The rear end of a servo motor needs a lid that keeps coolant off the encoder and carries its plug connection. Depths run rearward from the lid's foot.
- End plate: pilot 93.94 mm, standing 2.85 mm past the foot plane; a metal stop 97 mm across; outside that a 1.5 mm gasket, squeezed to 1.15; four M4 threads on a 112 mm circle at 45°.
- Encoder and wires fill about 84 mm across and 43 mm of depth. Near the foot, 2.85 to 6.65 mm deep, the encoder's two fixing ears and their screws reach 90.4 mm across.
- Receptacle on top: flange 38.1 mm square, M3 screws 29.4 mm apart, rear body 28.6 mm, centre at 23.85. It stands 22.4 mm above its seat with its gasket, and must stay below the motor's top, 90 mm above the axis.
- Length at most 70 mm.
- IP67 with the plug on; 6,000 a year.

It is a thin cup with a square turret, made 6,000 times a year: a die casting in A380, drafted 1° outside. Foot, pilot bore, turret top and the receptacle's opening are machined, then it is painted, with bore, foot and threads masked: the bore has only 0.06 mm of play on the pilot, which paint would fill.

The cup is 100 mm across and 45.85 mm long with a 2.5 mm back, which leaves 43.35 mm inside. A 94 mm bore centres it on the pilot. The foot comes down on the metal stop, so the screws cannot crush the gasket. The M4 screws sit in four ears at the foot, outside the cup.

The turret is 43 mm wide at the foot, so that the flange still has a full seat after draft. Its top lies 65.6 mm above the axis, which puts the receptacle's rim at 88. The top is thick, because the four M3 holes are blind: a hole right through would let water pass the gasket along the thread.

CAD program (CadQuery, mm):

```python
"""Encoder cover."""

from math import cos, hypot, radians, sin, tan
import cadquery as cq

LEAD_IN = 0.5
DIE_STOCK = 0.6
DRILL_POINT = 140
PITCH = {3: 0.5, 4: 0.7, 5: 0.8, 6: 1, 10: 1.5}
CLEARANCE = {3: 3.4, 4: 4.5, 5: 5.5, 10: 11}
COVER_GAP = 1.15
FRAME_END = 140
REAR_L = 48
END_AT, END_T, END_R = FRAME_END + REAR_L, 8, 74.5
END_STEP = 4
MOTOR_L, COVER_AT = 243, END_AT + END_T + COVER_GAP
COVER_L = MOTOR_L - COVER_AT
COVER_R = 50
COVER_WALL = 2.5
COVER_FOOT = 5
COVER_PILOT_R = 47
COVER_SCREW_R = 56
COVER_EAR = 6
TURRET_W, PAD_Y, PAD_T, PAD_TAPPED = 43, 65.6, 7.5, 5.1
SIGNAL_AT = 221
SIGNAL = dict(flange=38.1, pitch=29.4, hole=3.1, t=2.5, thread=31.75, height=19.1, rear=28.6, back=9)  # MS3102A20-29P


def polar(r, angle):
    return (r * cos(radians(angle)), r * sin(radians(angle)))


def circle_of(r, count, start=0):
    return [polar(r, start + 360 * k / count) for k in range(count)]


def drafted(sketch, z, height, angle, edge):
    """A boss or pocket with draft, from its sketch along z, with its far edge rounded."""
    return (
        cq.Workplane("XY", origin=(0, 0, z))
        .placeSketch(sketch)
        .extrude(height, taper=angle)
        .faces(">Z")
        .edges()
        .fillet(edge)
    )


def pilot_depth(size, tapped):
    """How deep a blind hole is drilled for that much thread."""
    return tapped + 1.6 * PITCH[size]


def tapped_hole(size, tapped):
    """A drilled hole from y = 0 down, opened to the thread size for its first depth."""
    drill, drilled = size - PITCH[size], pilot_depth(size, tapped)
    return (
        cq.Workplane("XY")
        .polyline([
            (0, 0),
            (size / 2, 0),
            (size / 2, -tapped),
            (drill / 2, -tapped),
            (drill / 2, -drilled),
            (0, -drilled - drill / 2 / tan(radians(DRILL_POINT / 2))),
        ])
        .close()
        .revolve(360, (0, 0, 0), (0, 1, 0))
    )


def square_of(pitch):
    return [(x * pitch / 2, y * pitch / 2) for x in (-1, 1) for y in (-1, 1)]


COVER_SCREWS = circle_of(COVER_SCREW_R, 4, 45)
COVER_MOUTH = [(COVER_PILOT_R + LEAD_IN, 0), (COVER_PILOT_R, LEAD_IN), (COVER_PILOT_R, END_STEP - 0.5)]
SIGNAL_Z, SIGNAL_HOLE = SIGNAL_AT - COVER_AT, SIGNAL["rear"] + 0.4
SIGNAL_SCREWS = [(x, SIGNAL_Z + z) for x, z in square_of(SIGNAL["pitch"])]


def keyhole(r, width, top, corner, ears=0):
    """A circle with the turret on top."""
    sketch = cq.Sketch().circle(r).push([(0, top / 2)]).rect(width, top).reset()
    if ears:
        sketch = (
            sketch.rect(2 * COVER_SCREW_R, 2 * ears, 45)
            .rect(2 * COVER_SCREW_R, 2 * ears, -45)
            .push(COVER_SCREWS)
            .circle(ears)
            .reset()
        )
    return (
        sketch.clean()
        .vertices()
        .filter(lambda v: abs(v.Y) > 1 and (abs(hypot(v.X, v.Y) - r) < 1e-4 or abs(v.Y - top) < 1e-4))
        .fillet(corner)
        .reset()
    )


def cover_foot(top):
    return keyhole(COVER_R + 2, TURRET_W + 4, top, 3, COVER_EAR)


def encoder_cover_casting():
    s, top = DIE_STOCK, PAD_Y + 1.1
    body = drafted(keyhole(COVER_R, TURRET_W, top, 3.5), -s, COVER_L + s, 1, 2.2)
    foot = drafted(cover_foot(top), -s, COVER_FOOT + s, 1, 0.8)
    inside = drafted(
        keyhole(COVER_PILOT_R - 0.3, TURRET_W - 2 * COVER_WALL, PAD_Y - PAD_T + 0.6, 3),
        -s, COVER_L + s - COVER_WALL, 1.4, 1.2,
    )
    return body.union(foot).cut(inside)


def make_encoder_cover():
    face_cut = cq.Workplane("XY").circle(END_R).extrude(-2)
    mouth = (
        cq.Workplane("XZ")
        .polyline([(0, 0), *COVER_MOUTH, (0, COVER_MOUTH[-1][1])])
        .close()
        .revolve(360, (0, 0, 0), (0, 1, 0))
    )
    pad_cut = cq.Workplane("XY", origin=(0, PAD_Y, 0)).box(2 * COVER_R, 4, COVER_L, centered=(True, False, False))
    screw_holes = cq.Workplane("XY").pushPoints(COVER_SCREWS).circle(CLEARANCE[4] / 2).extrude(COVER_FOOT)
    signal_hole = cq.Workplane("XZ", origin=(0, PAD_Y, SIGNAL_Z)).circle(SIGNAL_HOLE / 2).extrude(PAD_T + 1.5)
    cover = (
        encoder_cover_casting()
        .cut(face_cut)
        .cut(mouth)
        .cut(pad_cut)
        .cut(screw_holes)
        .cut(signal_hole)
    )
    for x, z in SIGNAL_SCREWS:  # blind, so that no thread passes the gasket
        cover = cover.cut(tapped_hole(3, PAD_TAPPED).translate((x, PAD_Y, z)))
    return cover


result = make_encoder_cover()
```
